The heavy base of a vertical grill stands on levelling feet on top of a separate stand. This part ties the two together at the right side, so that a shove can't lift the base off.

Datum: the axis of a level M8 screw through the stand's side tube.

- The tube's outer face is vertical and reaches 22 mm above and below the datum.
- The base's side wall, 1.9 mm stainless sheet backed by a beam, lies in the same plane. It starts 128 mm above the datum and ends at 206 mm.
- The feet are set on site, so the base may end up 3 mm higher or lower.
- Load: 540 N upward, from a 200 N push 1.7 m above the stand with the feet 0.63 m apart.
- Greasy kitchen, wiped down daily.
- 120 a year.

Both faces lie in one plane, so a flat strip is enough and no bend is needed. It is laser-cut from 3.04 mm 304 sheet, 44 mm wide.

The top end reaches 152 mm above the screw. It overlaps the base's wall by 24 mm, which leaves room for welds along its edges. At the bottom it ends 20 mm below the screw, just short of the tube's lower edge.

The screw passes through an upright slot, 9 mm wide with 6 mm between its end centres. That gives the 3 mm each way that the feet need. The order on site is to level first and tighten afterwards.

Beside the slot 35 mm of width is left, or 106 mm², so 540 N makes only 5 MPa. The corners are rounded to 2 mm for the cleaning cloth.

The model, in FreeCAD:

```python
"""Side strap."""

import FreeCAD as App
import Part
from FreeCAD import Vector

BRACKET = 3.04
TUBE = 44.45
HALF = TUBE / 2
CLEAR = {3: 3.4, 4: 4.5, 5: 5.5, 6: 6.6, 8: 9, 10: 11}
STAND_TOP = 611
RAIL_Z = STAND_TOP - HALF
STRAP_W = 44
STRAP_TOP = 741
LEVELLING = 6


def slot(width, between, depth):
    """Upright slot around the X axis, from x = 0 to depth."""
    r = width / 2
    h = between / 2
    wire = Part.Wire([
        Part.Arc(Vector(0, r, h), Vector(0, 0, h + r), Vector(0, -r, h)).toShape(),
        Part.LineSegment(Vector(0, -r, h), Vector(0, -r, -h)).toShape(),
        Part.Arc(Vector(0, -r, -h), Vector(0, 0, -h - r), Vector(0, r, -h)).toShape(),
        Part.LineSegment(Vector(0, r, -h), Vector(0, r, h)).toShape(),
    ])
    return Part.Face(wire).extrude(Vector(depth, 0, 0))


strap = Part.makeBox(BRACKET, STRAP_W, STRAP_TOP - RAIL_Z + 20, Vector(0, -STRAP_W / 2, -20))
corners = [e for e in strap.Edges if abs(e.Length - BRACKET) < 1e-6]
strap = strap.makeFillet(2, corners)
strap = strap.cut(slot(CLEAR[8], LEVELLING, BRACKET))

result = strap
Part.show(result)
```
